Along the upper edge of a moving robot arm, two 6 mm air tubes must be held side by side without being pinched shut. At each of three places there is a flat panel, 1.5 mm thick, over a single M2.5 thread 5.5 mm deep; the holder there is made of two identical pieces, one under and one over the tubes, and this brief is for that piece. The tubes' pull is only a few newtons, but they must not creep as the arm swings, in damp air at up to 40 °C. With 30 arms a year, 180 pieces are wanted.

One shape used twice means one item to stock and no wrong way round. Each half is 12 x 22 x 5 mm with two grooves 12 mm apart. The single screw passes between the tubes, so it pulls evenly on both, and 1.5 mm of nylon remains between its hole and each groove.

The grooves are 2.85 mm deep for a 3 mm tube radius. When the halves meet, each tube is flattened by 0.3 mm. That grips it, yet the screw cannot crush it further, because the faces close on each other.

Under the grooves 2.15 mm of material is left, and 2 mm outside them. A pair is 10 mm high, so an M2.5 x 16 screw still reaches 4.5 mm into the thread below the panel.

At 180 a year a mould is hard to justify, so I print them in PA12 powder. It is tough and needs no finish here.

CAD program (build123d, mm):

```python
"""Tube clamp. Two of them, face to face on z = 0, squeeze both air tubes under one screw."""

from build123d import *

CLEAR = {2: 2.4, 2.5: 2.9, 3: 3.4, 4: 4.5, 5: 5.5, 6: 6.6, 8: 9}
HOSE = 6
TUBE_CLAMP, CLAMP_PITCH, SQUEEZE = (12, 22, 5), 12, 0.3  # half of a twin clamp; how much a clamp flattens a tube or cable


def pair(pitch):
    return GridLocations(0, pitch, 1, 2)


length, width, t = TUBE_CLAMP
with BuildPart() as clamp:
    with BuildSketch():
        RectangleRounded(length, width, 1.5)
        Circle(CLEAR[2.5] / 2, mode=Mode.SUBTRACT)
    extrude(amount=t)
    with Locations((0, 0, -SQUEEZE / 2)), pair(CLAMP_PITCH):
        Cylinder(HOSE / 2, length, rotation=(0, 90, 0), mode=Mode.SUBTRACT)

result = clamp.part
```
